We need a clamp that holds a robot's main cable where it leaves the cast foot, so that a 50 N tug never reaches the conductors.

Take the bench as zero height and the middle of the cable notch as the centre. The notch is 14 mm wide and its roof is 14 mm up. The cable is round, 10 mm thick, with a soft jacket. The clamp closes the notch from below, against a flat seat in the foot 4.8 mm above the bench. That seat can be up to 60 mm long across the notch and 18 mm wide. Two M3 threads, 5 mm deep, open downward in it, 14 mm either side of the centre.

Nothing may touch the bench, which the foot is bolted to. Dry classroom; 300 a year.

Between the seat and the notch's roof there are 14 − 4.8 = 9.2 mm for a 10 mm cable, so a flat clamp squeezes the jacket by 0.8 mm. At a friction of 0.4 on two faces, 50 N needs a squeeze of about 63 N. Whether 0.8 mm gives that is to be tested.

A plain bar is enough. It is cut by laser from 4 mm 5052 sheet, 42 × 14 mm with round ends, and rests on 14 mm of seat each side of the notch. Over the 28 mm between its screws, 63 N bends it to only about 12 MPa.

At 4 mm thick it stays 0.8 mm clear of the bench. The screw heads must not stand out either, so both holes are countersunk for M3 on the lower face.

The part in build123d (millimetres):

```python
"""Cable clamp, drawn upside down: z = 0 is the face on the seat, 4.8 above the bench, and z points down to the bench. y runs across the notch."""

from build123d import *

CLEAR = {2: 2.4, 3: 3.4, 4: 4.5, 5: 5.5, 6: 6.6}  # clearance holes, ISO 273 medium
SUNK_HEAD = 2.24  # ISO 10642 head, in diameters
CLAMP_L, CLAMP_W, CLAMP_T = 42, 14, 4
CLAMP_SCREW_Y = 14


def countersunk(d, z, *spots):
    with Locations(*[(x, y, z) for x, y in spots]):
        CounterSinkHole(CLEAR[d] / 2, SUNK_HEAD * d / 2, counter_sink_angle=90)


with BuildPart() as clamp:
    with BuildSketch():
        SlotOverall(CLAMP_L, CLAMP_W, rotation=90)
    extrude(amount=CLAMP_T)
    countersunk(3, CLAMP_T, (0, -CLAMP_SCREW_Y), (0, CLAMP_SCREW_Y))

result = clamp.part
```
